This part lets a child turn and tilt a toy telescope on a lookout rail. It stands on a fixed round face and holds the tube between two arms. We need 2,000 a year.

- Datum: the fixed face, level and 17 mm across, with a vertical M6 bolt through its centre.
- The bolt is 16 mm long under its head and must reach 12 mm below the face. The head is 10.5 mm across and 3.3 mm high.
- The tube is 61 mm in diameter and 308 mm long, with ends up to 68 mm across. Its tilt axis lies at mid-length, 58 mm above the datum.
- The rail's top lies 13 mm below the datum.
- Two bosses on the tube, 9 mm across, have their end faces 64 mm apart. A 4.2 mm screw enters each from outside.
- Tilt: at least 25 degrees each way, with a stop.
- Load: 100 N downward on the middle of the tube.
- Sun, rain and frost.

A half hoop on a stem carries the tube from both sides and leaves room beneath it. I mould it in ASA for the sunlight, with a hoop 4 thick. The arms stand 64.4 apart at their tips, so the screws need to pull them in only slightly to press on the bosses.

Each arm carries 50 N about 25 out from the stem. That is 1.3 N·m on a section of 19 x 4, or 25 MPa, roughly half of ASA's yield. Further up less is needed, so the arms taper to about 13 at the screws.

The stem is 38 high and starts at 17 across, to match the face. It is bored 11.5 wide down to a floor of 4, which sinks the bolt's head and leaves 12 of bolt below. Inside and out the stem has a degree of draft, so that so deep a bore leaves the mould. Pointing out across the rail, the tube tilts about 32 degrees before it meets the edge of the hoop's floor, which is the stop. Turned along the rail, it tilts 25.5 degrees before its end meets the rail, and this sets the stem's height. At 25 degrees the tube's end hangs 96 below the axis, and the rail lies 97 below.

The axis is therefore 84 above the datum, not the brief's 58. At 58 the rail would lie only 71 below the axis and stop the tube at about 14 degrees, 11 short of the 25 asked. The brief's 58 and its 25 can't both hold, so I keep the 25 and ask the lead engineer to confirm the 84. The rail, the tube, the bolt and the screws stay as they are. The 4.5 cross holes are drilled afterwards.

The model, in OpenSCAD:

```openscad
// Telescope yoke. A slim half hoop on a hollow stem.

$fn = 96;
eps = 0.01;

SCOPE_RISE = 97;  // from the rail's top to the tilt axis: the tube clears the rail at 25 degrees, even turned along it
DRAFT = 1;
SADDLE_T = 3;
SADDLE_BOSS = 10;
YOKE_W = 19;
YOKE_T = 4;
YOKE_R = 33;
YOKE_EYE = 7;
YOKE_TAPER = 3.5;
YOKE_GAP = 64;
STEM_D = 17;
STEM_H = 38;
YOKE_AXIS = SCOPE_RISE - SADDLE_BOSS - SADDLE_T;
PAN_SINK = 11.5;  // the pan bolt's head lies in the stem
M6_HOLE = 6.6;
SCREW_HOLE = 4.5;

drilled = true;

top = STEM_H + YOKE_T;

module turned(outline) {
    rotate_extrude() polygon(outline);
}

// A symmetric trapezoid that stands on its narrow end, with that end's corners rounded. Widths are half widths.
module trough(narrow, wide, high, radius) {
    lean = atan((wide - narrow) / high);
    x = narrow - radius * tan(45 - lean / 2);
    steps = $fn / 2;
    right = [
        for (i = [0 : steps])
            let (a = -90 + (90 - lean) * i / steps)
            [x + radius * cos(a), radius + radius * sin(a)],
        [wide, high]
    ];
    left = [for (i = [len(right) - 1 : -1 : 0]) [-right[i][0], right[i][1]]];
    polygon(concat(right, left));
}

// The outside of a moulded U that stands on y = 0, or with an inset the room in it. It is gap wide inside its tips.
module channel_block(gap, high, wall, radius, inset = 0) {
    half = gap / 2 + wall - inset;
    lean = high * tan(DRAFT / 2);
    over = inset > 0 ? eps : 0;
    translate([0, inset])
        trough(half - lean, half, high - inset + over, radius - inset);
}

module channel(gap, high, wall, radius, long, taper, tip) {
    narrow = long / 2 - high * tan(taper);
    intersection() {
        rotate([90, 0, 0])
            linear_extrude(long + 2 * eps, center = true)
                difference() {
                    channel_block(gap, high, wall, radius);
                    channel_block(gap, high, wall, radius, wall);
                }
        rotate([90, 0, 90])
            linear_extrude(2 * gap, center = true)
                translate([0, high])
                    mirror([0, 1])
                        trough(narrow, long / 2, high, tip);
    }
}

module yoke() {
    difference() {
        union() {
            translate([0, 0, STEM_H])
                channel(
                    gap = YOKE_GAP + 0.4, high = YOKE_AXIS - STEM_H + YOKE_EYE, wall = YOKE_T, radius = YOKE_R,
                    long = YOKE_W, taper = YOKE_TAPER, tip = YOKE_EYE - 1
                );
            turned([[0, 0], [STEM_D / 2, 0], [STEM_D / 2 + 0.7, top - 1], [0, top - 1]]);
        }
        turned([
            [0, -eps], [M6_HOLE / 2, -eps], [M6_HOLE / 2, YOKE_T],
            [PAN_SINK / 2, YOKE_T], [PAN_SINK / 2 + 0.7, top + 1], [0, top + 1]
        ]);
        if (drilled)
            translate([0, 0, YOKE_AXIS])
                rotate([0, 90, 0])
                    cylinder(d = SCREW_HOLE, h = 2 * YOKE_GAP, center = true);
    }
}

yoke();
```
